Inside a docking probe that grips a satellite's engine throat, this part turns a screw's rotation into the movement of two barbed fingers. All heights are from the probe's tip: the body has a 16.2 mm bore up to a roof at 182 mm; a stainless M10 × 1.5 screw, held endwise, comes down the bore, 12 mm thick as far as 175 mm and with full thread from 171 to 144 mm; the fingers, each 4 mm thick, lie side by side on a pivot at 22 mm, reach up to 62 mm, and are worked by a 4 mm hardened cross pin that stands at 46 mm with the fingers out and 6 mm lower with them in. The screw pushes or pulls with 2 kN, in vacuum without oil, and two are needed a year.

This has to be the screw's nut and the fingers' push rod at once. Phosphor bronze lets it be both, because it runs on a stainless screw without seizing. It is sawn from 16 mm rod, which slides in the 16.2 mm bore as it is.

It reaches from 40 to 172 mm. The top is tapped 36 mm deep, so 22 to 27 mm of thread stays engaged over the 6 mm stroke, and 3 mm is free under the screw's 12 mm shank, which reaches 7 mm down from the roof.

The lower end is a fork, milled from both sides. Its slot is 8.3 mm wide for two 4 mm fingers, and they also keep the rod from turning with the screw. It ends at 74 mm, so with the rod down its floor still clears the fingers' tops at 62 mm.

The cross pin is pressed through both tines, 6 mm from the end. Beside its hole the tines have about 44 mm² together, so 2 kN gives 45 MPa.

CAD program (build123d, mm):

```python
"""Long probe rod. The screw's nut. The fingers lie in its fork, and keep it from turning."""

from build123d import *

DOWEL = 0.02  # a dowel's hole is reamed so much under where it is pressed in, and so much over where it slips in
PROBES = (("Long probe", 238), ("Short probe", 204))
FINGER_T = 4
FINGER_PIN = 46
ROD_D, ROD_LOW, ROD_FORK, ROD_SPARE, ROD_TAPPED, FINGER_ROOM = 16, 40, 74, 10, 36, 2 * FINGER_T + 0.3
GRIP_THREAD = 10
GRIP_CAP = 56
UP = (Align.CENTER, Align.CENTER, Align.MIN)
DOWN = (Align.CENTER, Align.CENTER, Align.MAX)
ACROSS = Rot(90, 0, 0)
ALONG_X = Location(Plane((0, 0, 0), x_dir=(0, 0, 1), z_dir=(1, 0, 0)))


def finger_slot(low, top):
    """x runs along the probe."""
    with BuildSketch() as slot:
        with Locations(((low + top) / 2, 0)):
            SlotOverall(top - low, FINGER_ROOM)
    return slot.sketch


def rod_top(long):
    return long - GRIP_CAP - ROD_SPARE


long = PROBES[0][1]

with BuildPart() as rod:
    with Locations((0, 0, ROD_LOW)):
        Cylinder(ROD_D / 2, rod_top(long) - ROD_LOW, align=UP)
    with Locations((0, 0, rod_top(long))):
        Cylinder(GRIP_THREAD / 2, ROD_TAPPED, align=DOWN, mode=Mode.SUBTRACT)
    extrude(ALONG_X * finger_slot(ROD_LOW - FINGER_ROOM, ROD_FORK), amount=ROD_D, both=True, mode=Mode.SUBTRACT)
    with Locations(Pos(0, 0, FINGER_PIN) * ACROSS):
        Hole((4 - DOWEL) / 2, ROD_D)

result = rod.part
```
